The cast foot of a height gauge is pinched between thumb and fingers and pushed over a surface plate, often with oily hands. This part gives the fingers hold on the front flank.

- Fill a recess 2.5 mm deep without standing proud of the flank.
- Recess outline at its mouth, from the lower left corner: left edge 29.1 mm high, top edge straight for 76.7 mm, bottom edge 123.4 mm to the theoretical corner. An outward arc of 100 mm radius joins the two right-hand ends. Corners have 3.5 mm radii, and the walls lean inward by 3° toward the floor.
- The recess is left as cast, so its edges are not exact.
- Keep the fingers from slipping lengthwise while the scriber drags with 10 N.
- Resist light oil and fine chips.
- 4,000 are needed a year.

The recess is a raw casting, so the grip is drawn about 0.7 mm smaller all round and never needs fitting. Its flat back is glued to the recess floor. A grip as thick as the recess is deep, 2.5 mm, would stand proud of the flank by its glue layer, some 0.1 mm. This one is therefore 2.2 mm thick, which leaves 0.3 mm for the glue and the rough floor.

It is injection moulded in ABS, which stands light oil and reproduces the fine ribbing without further work. The edges taper by 3° toward the face, so the piece leaves the mould freely.

Forty-two upright flutes cross the face at 2.7 mm pitch. They run across the direction in which fingers would slip. Each is only 0.3 mm deep, cut by a 2 mm radius: oil and chips wipe out of so shallow a hollow, and 1.9 mm of plastic remains beneath it. The flutes are open toward the face, so they need no slide in the mould.

The right end follows the recess's 100 mm arc, and the corners are rounded to 2.8 mm.

The part in CadQuery (millimetres):

```python
"""Front grip.

X runs along the flank, Y up it, and Z from the glued back to the face.
The lower left corner of the recess's mouth lies at X -15.7, Y 21.1.
"""

import cadquery as cq

DECK_H = 54.5
GRIP_X, GRIP_Z, GRIP_KNEE, GRIP_R = (-15, 106), (21.8, 49.5), 61, 100
GRIP_T = 2.2  # the recess is 2.5 deep; the rest is for glue and the rough floor
GRIP_PITCH = 2.7
GRIP_RIBS = 42


def grip_outline():
    left, (low, high) = GRIP_X[0], GRIP_Z
    sides = (
        cq.Workplane("XY")
        .moveTo(GRIP_KNEE, high)
        .lineTo(left, high)
        .lineTo(left, low)
        .lineTo(GRIP_X[1], low)
        .radiusArc((GRIP_KNEE, high), -GRIP_R)
        .close()
    )
    return cq.Sketch().face(sides.val()).vertices().fillet(2.8).reset()


grip = cq.Workplane("XY").placeSketch(grip_outline()).extrude(GRIP_T, taper=3)

grooves = (
    cq.Sketch()
    .push([(GRIP_X[0] + (k + 1) * GRIP_PITCH, GRIP_T + 1.7) for k in range(GRIP_RIBS)])
    .circle(2)
    .reset()
    .clean()
)
grip = grip.cut(cq.Workplane("XZ").placeSketch(grooves).extrude(-DECK_H))

result = grip
```
